A heavy arm that turns on a column has to stop before its air hose winds up. Your part is the fixed stop that its buffers run against.

Heights count from the top of the brake disc. The disc is 9 mm thick and has a reamed 18 mm hole 172 mm from the slew axis. Directly under it, the 18 mm thick column flange has an open slot, 18.1 mm wide, in line with the hole. The buffers are 30 mm across, with their axis at +17 mm. The brake must pass the stop: it reaches in to 183 mm from the slew axis, and from +27 mm upward to 180 mm.

Take 28 kN sideways as the hardest blow. The stop must not work loose or tip. One per machine, 60 a year.

The 9 mm disc can't hold the stop alone: 28 kN acting about 14 mm above it would crush the hole's edges. The pin is therefore 52 mm long. It passes through the disc and fills the whole depth of the flange's slot, whose sides keep its foot from tipping.

It stands 25 mm above the disc, which covers 23 mm of the buffer and leaves 2 mm under the brake. It bends most inside the disc: counted to the middle of the disc's thickness, with 28 kN x 18.5 mm = 0.52 kN·m, or about 900 MPa in an 18 mm section. Structural steel would yield at 40% of that, and 42CrMo4 bar bought ready tempered may yield at 750 MPa. So it is 42CrMo4, turned, then hardened and tempered to 38 to 42 HRC, which yields only above 1000 MPa.

It is then ground to 18.04 mm: a press fit in the 18 mm hole, with 0.06 mm of play in the slot. Chamfers of 1 mm at both ends start it straight.

CAD program (CadQuery, mm):

```python
"""Slew stop pin. It stands on z = 0, its foot, which is 27 mm under the top of the brake disc."""

import cadquery as cq

LEAD_IN = 0.5
DISC_T = 9
COLUMN_FLANGE_T = 18
STOP_PIN_D = 18
SLEW_PIN_H = 25
SLEW_PIN_PRESS = 0.04
SLEW_PIN_LENGTH = SLEW_PIN_H + DISC_T + COLUMN_FLANGE_T

r = (STOP_PIN_D + SLEW_PIN_PRESS) / 2
pin = (
    cq.Workplane("XY")
    .circle(r)
    .extrude(SLEW_PIN_LENGTH)
    .edges("%CIRCLE")
    .chamfer(2 * LEAD_IN)
)

result = pin
```
